Two angular contact bearings, 8 × 22 × 7 mm, hold a slider's 12 mm ball screw in a housing, and their end face lies 1 mm inside its 22 mm bore. This piece clamps their outer rings, which are 17.8 mm inside, and must not touch anything that turns. The screw can push the bearings against it with 190 N. The housing has four M3 threads at 11 mm each way from the axis. On the other side a urethane buffer, 25 mm outside and 15 mm inside, stops the carriage, which may hit it with 4 J. A 4 mm key must pass at four places, 14 mm from the axis one way and 7 mm the other. The need is 1,000 a year.

Nearly every face is round about the screw's axis, so the cap is turned from 6061 bar in two chuckings, and its eight holes are drilled in a jig.

A 21.9 mm spigot enters the bearing bore and presses on the outer ring. The 18 mm bore clears the inner ring and the 12 mm screw. The flange stays 0.3 mm off the housing, so the four screws clamp the bearings and not the housing's face. They share the 190 N, under 50 N each.

The other face has a seat 25.2 mm wide and 3 mm deep for the buffer. Between this seat and the flange's underside 1.7 mm of metal is left. A hit passes through the spigot into the outer rings; 4 J must be tested. The outside diameter is 38 mm, which leaves 1.7 mm outside the 3.4 mm screw holes. The 4 mm key holes lie beside them, with 1.3 mm between.

The model, in build123d:

```python
"""Bearing cap. Its spigot presses on the outer rings; its other face takes the buffer."""

from collections import namedtuple
from build123d import *

DOWN = (0, 0, -1)
UP = (0, 0, 1)
SIDES = (-1, 1)
PITCH = {2.5: 0.45, 3: 0.5, 4: 0.7, 5: 0.8, 6: 1}
LEAD_IN = 0.4
CLAMP_GAP = 0.3  # between flange and housing, so that the screws clamp the outer rings
AXIS_Z = 26.5
KEY_WAY = 4
NUT_SCREWS = [(a * 7, AXIS_Z + b * 14) for a in SIDES for b in SIDES]
FIXED_BEARING = (8, 22, 7)
BEARING_CAP_D, BEARING_CAP_T, BEARING_CAP_SPIGOT, BEARING_CAP_SCREW = 38, 5, 1, 11
BUFFER_SEAT = 3
BUFFER_SEAT_D = 25.2
Holes = namedtuple("Holes", "name kind d depth into points pitch", defaults=(None,))


def at(point, direction=UP):
    """The place at a point whose z axis has that direction."""
    return Plane(point, z_dir=direction).location


def turned(profile, place=Location(), mode=Mode.ADD):
    """A body of revolution about z through (diameter, z)."""
    add(place * Solid.revolve(Face(Wire.make_polygon([(d / 2, 0, z) for d, z in profile])), 360, Axis.Z), mode=mode)


def pilot(holes):
    """Diameter and depth of the tap drill."""
    pitch = holes.pitch or PITCH[holes.d]
    return round((holes.d - pitch) * 20) / 20, holes.depth + 2.5 * pitch


def drill(*groups):
    """Kinds: drill, flat (a counterbore), sink (90 degrees), tap, and ream or bore, which have a lead-in."""
    for h in groups:
        profile = [(h.d, 0), (h.d, h.depth)]
        if h.kind == "tap":
            profile += [(pilot(h)[0], h.depth), pilot(h)]
        elif h.kind in ("ream", "bore"):
            profile = [(h.d + 2 * LEAD_IN, 0), (h.d, LEAD_IN), (h.d, h.depth)]
        elif h.kind == "sink":
            profile = [(h.d, 0), (h.d - 2 * h.depth, h.depth)]
        tool = Solid.revolve(Face(Wire.make_polygon([(0, 0, 0), *[(d / 2, 0, z) for d, z in profile], (0, 0, profile[-1][1])])), 360, Axis.Z)
        add([at(p, h.into) * tool for p in h.points], mode=Mode.SUBTRACT)


BEARING_CAP_SCREWS = [(a * BEARING_CAP_SCREW, b * BEARING_CAP_SCREW) for a in SIDES for b in SIDES]
BEARING_CAP_BORE, BEARING_CAP_NOSE = 18, FIXED_BEARING[1] - 0.1
BEARING_CAP_HOLES = [Holes("screws", "drill", 3.4, BEARING_CAP_T + 0.5, DOWN, [(x, y, BEARING_CAP_T) for x, y in BEARING_CAP_SCREWS]),
                     Holes("ways for the key", "drill", KEY_WAY, BEARING_CAP_T + 0.5, DOWN, [(z - AXIS_Z, y, BEARING_CAP_T) for y, z in NUT_SCREWS])]

top, seat = BEARING_CAP_T, BEARING_CAP_T - BUFFER_SEAT
with BuildPart() as cap:
    turned([(BEARING_CAP_BORE, -BEARING_CAP_SPIGOT), (BEARING_CAP_NOSE, -BEARING_CAP_SPIGOT), (BEARING_CAP_NOSE, CLAMP_GAP), (BEARING_CAP_D, CLAMP_GAP),
            (BEARING_CAP_D, top), (BUFFER_SEAT_D, top), (BUFFER_SEAT_D, seat), (BEARING_CAP_BORE, seat)])
    drill(*BEARING_CAP_HOLES)

result = cap.part
```
